- One side of a 50 kg drone's landing gear: it rests on the ground and rises to the body at front and rear.
- Coordinates lie in the part's own plane, from the middle of the ground run's centreline: along, then up.
- Two body sockets, 20.1 mm bore and 30 mm deep, have their seats at (±137, 410). Their axes spread downward, 28.4° from the plane's upright.
- An M4 cross bolt passes each socket 18 mm from its seat, turned about 29° from square to the plane.
- Crossbar clamps grip a 20 mm round at (±233, 232).
- Foam rubber hoses with a 19 mm bore are pushed over the ends as feet.
- Ground contact must reach at least 240 mm each way from the middle.
- A hard landing puts 364 N on each foot. The plane leans 15° outward.
- Used on stubble and in chemical mist; 1,000 a year.

One continuous tube makes both uprights and the skid, with no joint near the ground. Sockets and clamps set its outside at 20 mm.

A 1.5 mm wall gives a section modulus of 375 mm³. Even with no help from the crossbar, the foot load's lever at the socket's mouth is 158 mm, so stress is at most 364 x 158 / 375 = 153 MPa, below the yield of 6061-T6.

Each corner turns through 118°. The tube is therefore bent soft, at a 50 mm centreline radius, and aged afterwards. That radius leaves a straight ground run of about 274 mm each way, beyond the 240 mm needed.

The 4.5 mm cross holes are drilled in a jig after bending, because their angle is set by the finished leg's plane. Paint protects the tube.

The part in build123d (millimetres):

```python
"""Leg."""

from collections import namedtuple
from math import cos, radians, sin
from build123d import *

CUT, ASIDE = Mode.SUBTRACT, Mode.PRIVATE
X, Y, Z = Vector(1, 0, 0), Vector(0, 1, 0), Vector(0, 0, 1)
SIDES = (1, -1)
HANDS = {1: "right", -1: "left"}
CORNERS = {"front right": (1, -1), "front left": (-1, -1), "rear left": (-1, 1), "rear right": (1, 1)}
PITCH = {3: 0.5, 4: 0.7, 5: 0.8, 6: 1.0}
CLEAR = {3: 3.4, 4: 4.5, 5: 5.2, 6: 6.2}
TAPPING_CLEAR = 3.2
WALL = 2.5
SHEET, BEND_R = 2, 2
PLATE_T, BEAM_W, BEAM_H, BEAM_WALL = 3, 20, 60, 2
AXIS_Z = 455
FLOOR_Z = AXIS_Z - BEAM_H / 2
BELLY_Z = FLOOR_Z - PLATE_T
FRAME_HALF = 168
SIDE_BEAM_X = FRAME_HALF - BEAM_W / 2
SIDE_BOLTS_Y = (-70, 0, 70)
CROSSBEAM_Y, CROSSBEAM_HALF, CROSS_BOLTS_X = (-126, 76), 140, (-90, 90)
DUCT_X, DUCT_D, DUCT_UP, SIGNAL_DUCT_D, SIGNAL_DUCT_UP = 124, 25, 14, 10, -20  # cable ways through the crossbeams
CLAMP_X = -68
CLAMP_SCREWS = [(along, across) for along in (26, -26) for across in (24.5, -24.5)]
ROOT_TUBE_WALL = 4
STUB_AT, SWEEP, ROLL, FOLD = (221, 237), 40, 22, 127
PIN_Y = 29
PIN_D = 6
KNUCKLE_HOLE = 6.5  # the locked sleeve draws home in its conical seat, and the pin carries nothing in flight
TUBE_D = 40
STUB_D = 52
STUB_RING_D = 53.5
SEAT_D = 43.5
FORK_OUT = 21
SLEEVE_PIN_X = 56
KNUCKLE_HALF = 12.3
LAND_D = SEAT_D - 0.04
HOLDER_X = 334
HOLDER_FOOT = 4.5
HOLDER_BOLT = 19
MOTOR_X = 547
POD_D = 46
SADDLE_Z = 24
EAR_Z = -38
EAR_OUT = 8.7
PINCH_X = (-34, 0, 34)
PINCH_Z = -30
KEEPERS_X, POD_PIN_X, POD_PIN_D = (0, 31), 12, 3  # two dowels set each motor upright on the open arm
SADDLE_SCREWS = [(x, y) for x in (-33, 33) for y in (-16, 16)]
LEAD_X = 22
LEAD_HOLE = 25
TUB_X = (-75, 46)
TUB_TOP = 44
LID_T = 4
TUB_SCREWS = [(x, y) for x in (-61, 32) for y in (-26, 26)]
SERVICE_PLUG_Z = 33
CONTROLLER_SCREWS = [(-62, -12), (-6, 12)]
CONTROLLER_BOSS_H = 8
LID_CAP_SIZE = (19, 38, 12)
BREATHER_D = 3
BASE_Z = TUB_TOP + LID_T
BASE_SCREWS = [(x, y) for x in (-15, 15) for y in (-15, 15)]
STATOR_Z = 58
BELL_TOP = 95
HUB_T = 5
HUB_SCREWS = [(x, y) for x in (-10, 10) for y in (-10, 10)]
BLADE_BOLT_Y = 35
BUSH_D = 12
SKIRT_D = 40
BRACKET_SCREWS = [(x, y) for x in (-24, 24) for y in (-5.5, 5.5)]
STALK_BOLTS_Z = (-61, -144)
CAP_NECK_D = 28
FINS_Z = (-181, -156)
TIE_ROD_R, TIE_ROD_ANGLES = 17.2, (0, 130, 230)
INLET_Z = -188.5
NECK_R = 20.5
INLET_WALL = 5
COVER_BASE_Z = 420
COVER_DRAFT = 1.5
NOSE_Y = 331
TRAY_SCREWS = [(x, -251) for x in (-125, -55, 55, 125)]
CANOPY_WELLS, TAIL_WELLS = [(-143, -142), (143, -142)], [(-140, -222), (140, -222)]
PANEL_Z = 441
PANEL_PEGS = [(-25, 32), (25, 32)]
LEG_D, LEG_WALL, LEG_BEND_R, LEG_LEAN, LEG_RAKE = 20, 1.5, 50, 15, 28.4
SKID_X = 253
SKID_HALF = 358
FOOT_D = 36
CROSSBAR_D = 18
CROSSBAR_Z = 242
MOUNT_T = 4
MOUNT_D = 27
MOUNT_SEAT = 10
MOUNT_BOLT_Z = 28
MOUNT_SCREWS = [(0, 20), (0, -20), (-24, 0)]
TEE_EAR_T = 4.5
TEE_BOLTS = [(18, TEE_EAR_T), (-17, 12.5), (-36, 12.5)]  # along the crossbar, height of the seat
MAST_Y = -134
MAST_SCREW_X = 30
AERIAL_AT = (185, -178)
RAIL_SIZE = (270, 12, 14)
HANGER_X = 87
RAIL_SCREWS_X = (-22, 22)
RADAR_BRACKET_AT = (0, -283, 194)
RADAR_BEND = 106
RADAR_CLAMP_T = 8
RADAR_CLAMP_SCREWS = (32, 48)
FRONT_TEE_AT, REAR_TEE_AT, TEE_EYE, TEE_EYE_H = (155, -214), (-112, 222), (0, -11), 16
CROSS_HOSE_Y = -226
CROSS_CLIP_X = 85
HOSE_CLIP_EYE = (0, -9.5)
FEED_HOSE_X, FEED_CLIPS_Y = -126, (-52, 18)  # the rear arms' hose runs outside the tank's bay
HOSE_Z = BELLY_Z - TEE_EYE_H / 2


def stub_place(sx, sy, rolled=True):
    """The open arm's axes at a corner: z along the pin, or upright if not rolled."""
    along = Vector(sx * cos(radians(SWEEP)), sy * sin(radians(SWEEP)), 0)
    aside = Vector(sx * sin(radians(SWEEP)), -sy * cos(radians(SWEEP)), 0)
    to_pin = aside * cos(radians(ROLL)) - Z * sy * sin(radians(ROLL))
    return Plane((sx * STUB_AT[0], sy * STUB_AT[1], AXIS_Z), along, along.cross(to_pin) if rolled else Z).location


def sleeve_place(sx, sy):
    return stub_place(sx, sy) * Pos(0, PIN_Y) * Rot(0, 0, FOLD) * Pos(0, -PIN_Y)


def arm_place(sx, sy):
    """The folded arm: x along the tube, z along the motor."""
    return sleeve_place(sx, sy) * stub_place(sx, sy).inverse() * stub_place(sx, sy, False)


def point(place, *p):
    return (place * Pos(*p)).position


def way(place, v):
    return point(place, *v) - place.position


def facing(at, up):
    return Plane(Vector(at), z_dir=Vector(up)).location


def polar(r, angle):
    return r * cos(radians(angle)), r * sin(radians(angle))


def leg_way(sx, sy):
    """Down along a leg."""
    steep, raked = polar(1, LEG_RAKE)
    return Vector(sx * steep * sin(radians(LEG_LEAN)), sy * raked, -steep * cos(radians(LEG_LEAN)))


def leg_point(sx, sy, z):
    return Vector(sx * SKID_X, sy * SKID_HALF, FOOT_D / 2) + leg_way(sx, sy) * ((z - FOOT_D / 2) / leg_way(sx, sy).Z)


def leg_place(sx):
    """x along the skid, y up between the legs."""
    return Rot(0, 0, 90 - 90 * sx) * Pos(SKID_X, 0, FOOT_D / 2) * Rot(0, -LEG_LEAN, 0) * Plane.YZ.location


def mount_place(sx, sy):
    down = leg_way(sx, sy)
    return Plane(leg_point(sx, sy, BELLY_Z), Z - down * down.Z, down).location


def holder_place(sx, sy):
    """On the side beam, square to the folded tube: x outward, y toward the tube."""
    tube, along = point(arm_place(sx, sy), HOLDER_X, 0, 0), way(arm_place(sx, sy), X)
    rise = Vector(0, -along.Z, along.Y).normalized()
    foot = (sx * FRAME_HALF, tube.Y - (tube.Z - AXIS_Z) * rise.Y / rise.Z, AXIS_Z)
    return Plane(foot, X * sx, (X * sx).cross(rise)).location


def flange_place(angle):
    """The flange of a sheet angle whose foot lies on z = 0, toward -x."""
    return Pos(0, 0, BEND_R + SHEET) * Rot(0, -angle, 0) * Pos(0, 0, -BEND_R - SHEET)


LEG_L = (leg_point(1, 1, BELLY_Z) - leg_point(1, 1, FOOT_D / 2)).length - MOUNT_SEAT
MOUNT_FLANGE = Rot(0, -leg_way(1, 1).get_angle(-Z), 0)
RADAR_BRACKET = Pos(RADAR_BRACKET_AT) * Rot(0, 0, -90)
RADAR_FACE = RADAR_BRACKET * flange_place(RADAR_BEND)
RADAR_CLAMP = RADAR_FACE * Pos(0, 0, SHEET) * Rot(90, 0, 0)
RADAR_EYE = point(RADAR_CLAMP.inverse(), 0, leg_point(1, -1, CROSSBAR_Z).Y, CROSSBAR_Z)
PANEL = Pos(0, -NOSE_Y, COVER_BASE_Z) * Rot(90 - COVER_DRAFT, 0, 0) * Pos(0, PANEL_Z - COVER_BASE_Z)
BEAM_BOLTS = [(s * SIDE_BEAM_X, y) for s in SIDES for y in SIDE_BOLTS_Y] + [(x, y) for x in CROSS_BOLTS_X for y in CROSSBEAM_Y]
MOUNT_BOLTS = [tuple(point(mount_place(*c) * MOUNT_FLANGE, *p, 0))[:2] for c in CORNERS.values() for p in MOUNT_SCREWS]
LONG_MOUNT_BOLTS = [p for p in MOUNT_BOLTS if abs(p[0]) > FRAME_HALF - BEAM_W]
HOSE_TEES = [Pos(*FRONT_TEE_AT, HOSE_Z) * Rot(180, 0, 0), Pos(-FRONT_TEE_AT[0], FRONT_TEE_AT[1], HOSE_Z), Pos(*REAR_TEE_AT, HOSE_Z) * Rot(180, 0, 0)]
TEE_SCREWS = [tuple(point(at, *TEE_EYE, 0))[:2] for at in HOSE_TEES]
AERIALS = [(s * AERIAL_AT[0], AERIAL_AT[1]) for s in SIDES]
HOSE_CLIPS = ([Pos(s * CROSS_CLIP_X, CROSS_HOSE_Y, HOSE_Z) for s in SIDES] + [Pos(FEED_HOSE_X, y, HOSE_Z) * Rot(0, 0, -90) for y in FEED_CLIPS_Y]
              + [Pos(CROSS_CLIP_X, REAR_TEE_AT[1], HOSE_Z)])
HOSE_CLIP_SCREWS = [tuple(point(at, *HOSE_CLIP_EYE, 0))[:2] for at in HOSE_CLIPS]
MAST_SCREWS = [(s * MAST_SCREW_X, MAST_Y) for s in SIDES]
Drilled = namedtuple("Drilled", "at along d depth kind", defaults=["plain"])  # kind: plain, reamed, tapped (through) or blind (tapped)
TAP_RUN_OUT = 2  # pitches of drilled hole under a blind thread
STUB_SCREWS = [(-31, -Y, STUB_RING_D / 2), (-20, -Y, STUB_D / 2), (-31, Z, STUB_RING_D / 2), (-31, -Z, STUB_RING_D / 2)]
ROLLED_Y, ROLLED_Z = ([v.rotate(Axis.X, s * ROLL) for s in SIDES] for v in (Y, Z))
HOLES = {
    "bottom plate": [Drilled((*at, PLATE_T), -Z, 3, PLATE_T, "tapped") for at in [(x, s * y) for x, y in TRAY_SCREWS for s in SIDES] + TEE_SCREWS + HOSE_CLIP_SCREWS + AERIALS],
    "top plate": [Drilled((x, y, PLATE_T), -Z, 3, PLATE_T, "tapped") for x, y in CANOPY_WELLS + [(x, -y) for x, y in TAIL_WELLS] + MAST_SCREWS],
    **{f"{side} beam": [Drilled((x - sx * SIDE_BEAM_X, y, BEAM_H / 2), -Z, CLEAR[4], BEAM_H) for x, y in BEAM_BOLTS + LONG_MOUNT_BOLTS if sx * x > CROSSBEAM_HALF]
       + [Drilled(point(Pos(-sx * SIDE_BEAM_X, 0, -AXIS_Z) * holder_place(sx, sy), x, s * HOLDER_BOLT, 0), X * sx * outward, d, BEAM_WALL + 0.5)
          for sy in SIDES for s in SIDES for x, outward, d in ((0, -1, CLEAR[4]), (-BEAM_W, 1, 8))]  # the screws' heads pass the inner wall
       for sx, side in HANDS.items()},
    "crossbeam": [Drilled((x, 0, BEAM_H / 2), -Z, CLEAR[4], BEAM_H) for x in CROSS_BOLTS_X] + [Drilled((DUCT_X, BEAM_W / 2, DUCT_UP), -Y, DUCT_D, BEAM_W)]
    + [Drilled((s * DUCT_X, BEAM_W / 2, SIGNAL_DUCT_UP), -Y, SIGNAL_DUCT_D, BEAM_W) for s in SIDES],
    "tube clamp": [Drilled((across, BEAM_H / 2, along), -Y, CLEAR[4], BEAM_H / 2) for along, across in CLAMP_SCREWS] + [Drilled((0, BEAM_H / 2, 0), -Y, 4.1, 11)],
    "root tube": [Drilled(X * x + out * TUBE_D / 2, -out, 4, ROOT_TUBE_WALL + 0.5, "tapped") for x, out, _ in STUB_SCREWS]
    + [Drilled(X * CLAMP_X + out * TUBE_D / 2, -out, 4.1, TUBE_D) for out in ROLLED_Z],
    "stub": [Drilled((0, PIN_Y, FORK_OUT), -Z, PIN_D, 2 * FORK_OUT, "reamed")] + [Drilled(X * x + out * r, -out, CLEAR[4], 7) for x, out, r in STUB_SCREWS],
    "root sleeve": [Drilled((0, PIN_Y, KNUCKLE_HALF), -Z, KNUCKLE_HOLE, 2 * KNUCKLE_HALF), Drilled((SLEEVE_PIN_X, LAND_D / 2, 0), -Y, 4.1, LAND_D)],
    "arm tube": [Drilled(X * SLEEVE_PIN_X + out * TUBE_D / 2, -out, 4.1, TUBE_D) for out in ROLLED_Y] + [Drilled((MOTOR_X + LEAD_X, 0, TUBE_D / 2), -Z, LEAD_HOLE, 8)]
    + [Drilled((MOTOR_X + x, TUBE_D / 2, 0), -Y, CLEAR[3], TUBE_D) for x in KEEPERS_X] + [Drilled((MOTOR_X + POD_PIN_X, TUBE_D / 2, 0), -Y, POD_PIN_D + 0.1, TUBE_D)],
    "arm holder": [Drilled((0, s * HOLDER_BOLT, 0), X, CLEAR[4], HOLDER_FOOT) for s in SIDES],
    "pod clamp": [Drilled((x, y, SADDLE_Z), -Z, 3, 6.3, "blind") for x, y in SADDLE_SCREWS] + [Drilled((x, y, EAR_Z), Z, 3, 7, "blind") for x, y in BRACKET_SCREWS]
    + [Drilled((x, EAR_OUT + 0.5, PINCH_Z), -Y, CLEAR[4], 2 * EAR_OUT + 1) for x in PINCH_X]
    + [Drilled((x, s * POD_D / 2, 0), Y * -s, 3, 3.5, "tapped") for x in KEEPERS_X for s in SIDES]
    + [Drilled((POD_PIN_X, s * POD_D / 2, 0), Y * -s, POD_PIN_D, 3.5, "reamed") for s in SIDES],
    "controller housing": [Drilled((x, y, SADDLE_Z + WALL + CONTROLLER_BOSS_H), -Z, 3, 6.5, "blind") for x, y in CONTROLLER_SCREWS]
    + [Drilled((TUB_X[0], 0, SERVICE_PLUG_Z), X, 3, 5.5, "tapped")],
    "lid cap": [Drilled((0, LID_CAP_SIZE[1] / 2, LID_CAP_SIZE[2] / 2), -Y, BREATHER_D, LID_CAP_SIZE[1])],
    "pod lid": [Drilled((x, y, LID_T), -Z, 3, LID_T, "tapped") for x, y in TUB_SCREWS],
    "motor base": [Drilled((x, y, BASE_Z), Z, 4, STATOR_Z - BASE_Z, "tapped") for x, y in BASE_SCREWS],
    "motor bell": [Drilled((x, y, BELL_TOP), -Z, 4, 8, "tapped") for x, y in HUB_SCREWS],
    "propeller hub": [Drilled((0, s * BLADE_BOLT_Y, HUB_T), -Z, BUSH_D, HUB_T, "reamed") for s in SIDES] + [Drilled((x, y, HUB_T), -Z, CLEAR[4], HUB_T) for x, y in HUB_SCREWS],
    "stalk bracket": [Drilled((0, SKIRT_D / 2, STALK_BOLTS_Z[0]), -Y, CLEAR[3], SKIRT_D)],
    "atomizer cap": [Drilled((0, CAP_NECK_D / 2, STALK_BOLTS_Z[1]), -Y, CLEAR[3], CAP_NECK_D)],
    "atomizer housing": [Drilled((*polar(TIE_ROD_R, a), FINS_Z[1]), -Z, TAPPING_CLEAR, FINS_Z[1] - FINS_Z[0]) for a in TIE_ROD_ANGLES],
    "atomizer shroud": [Drilled((-NECK_R, 0, INLET_Z), X, CLEAR[5], INLET_WALL)],
    "canopy": [Drilled(point(PANEL, *p, 0), way(PANEL, -Z), 4.2, WALL + 0.5) for p in PANEL_PEGS],
    "leg mount": [Drilled(point(MOUNT_FLANGE, *p, 0), way(MOUNT_FLANGE, Z), CLEAR[4], MOUNT_T) for p in MOUNT_SCREWS]
    + [Drilled((0, MOUNT_D / 2 + 0.5, MOUNT_BOLT_Z), -Y, CLEAR[4], MOUNT_D + 1)],
    "leg": [Drilled(point(at, 0, LEG_D / 2, MOUNT_BOLT_Z), way(at, -Y), CLEAR[4], LEG_D) for at in (leg_place(1).inverse() * mount_place(1, s) for s in SIDES)],
    "crossbar": [Drilled((s * (leg_point(1, 1, CROSSBAR_Z).X + TEE_BOLTS[2][0]), 0, CROSSBAR_D / 2), -Z, CLEAR[3], CROSSBAR_D) for s in SIDES],
    "pump rail": [Drilled((s * HANGER_X, -RAIL_SIZE[1] / 2, RAIL_SIZE[2] / 2), Y, CLEAR[4], RAIL_SIZE[1]) for s in SIDES]
    + [Drilled((x, 0, 0), Z, 4, RAIL_SIZE[2], "tapped") for x in RAIL_SCREWS_X],
    "radar clamp": [Drilled((x, 0, RADAR_CLAMP_T / 2), Y, 3, 7.5, "blind") for x in RADAR_CLAMP_SCREWS]
    + [Drilled((RADAR_EYE.X + 7, RADAR_EYE.Y + 18, RADAR_CLAMP_T / 2), -X, CLEAR[3], 14)],
}


def outline(corners, plane=Plane.XY):
    """A face through corners (u, v) or (u, v, radius)."""
    with BuildSketch(plane) as sketch:
        Polygon(*[c[:2] for c in corners], align=None)
        for u, v, radius in (c for c in corners if len(c) == 3):
            fillet(sketch.vertices().sort_by_distance((u, v, 0))[0], radius)
    return sketch.sketch.face()


def both_sides(half):
    """A half outline and its mirror image in u."""
    return [*half, *[(-c[0], *c[1:]) for c in reversed(half) if c[0]]]


def turn(profile, plane=Plane.XY, arc=360, mode=Mode.ADD):
    """Revolves a profile of (radius, height) about the plane's normal."""
    return revolve(outline(profile, Plane(plane.origin, plane.x_dir, -plane.y_dir)), Axis(plane.origin, plane.z_dir), arc, mode=mode)


def drill(piece):
    holes = []
    for hole in HOLES[piece]:
        profile = [(0, -0.5), (hole.d / 2, -0.5), (hole.d / 2, hole.depth)]
        if hole.kind == "blind":
            core, floor = (hole.d - PITCH[hole.d]) / 2, hole.depth + TAP_RUN_OUT * PITCH[hole.d]
            profile += [(core, hole.depth), (core, floor), (0, floor + 0.6 * core)]
        else:
            profile += [(0, hole.depth)]
        holes.append(turn(profile, Plane(facing(hole.at, hole.along)), mode=ASIDE))
    add(holes, mode=CUT)


PIN_L, PIN_THREAD = 2 * FORK_OUT + 0.3, 10
HOLES["hinge pin"] = [Drilled((0, 0, PIN_L), -Z, 4, PIN_THREAD, "blind")]


def leg_end(length):
    """A point on the leg, so far up from the skid's corner."""
    rise, run = polar(length, LEG_RAKE)
    return SKID_HALF - run, rise


def swept_tube(corners, outside, bore):
    with BuildLine() as path:
        FilletPolyline(*corners, radius=LEG_BEND_R)
    with BuildSketch(Plane(Vector(corners[0]), Z, Vector(corners[1]) - Vector(corners[0]))) as section:
        Circle(outside / 2)
        Circle(bore / 2, mode=CUT)
    sweep(section.sketch, path.wire())


with BuildPart() as leg:
    swept_tube(both_sides([leg_end(LEG_L), (SKID_HALF, 0)]), LEG_D, LEG_D - 2 * LEG_WALL)
    drill("leg")

result = leg.part
```
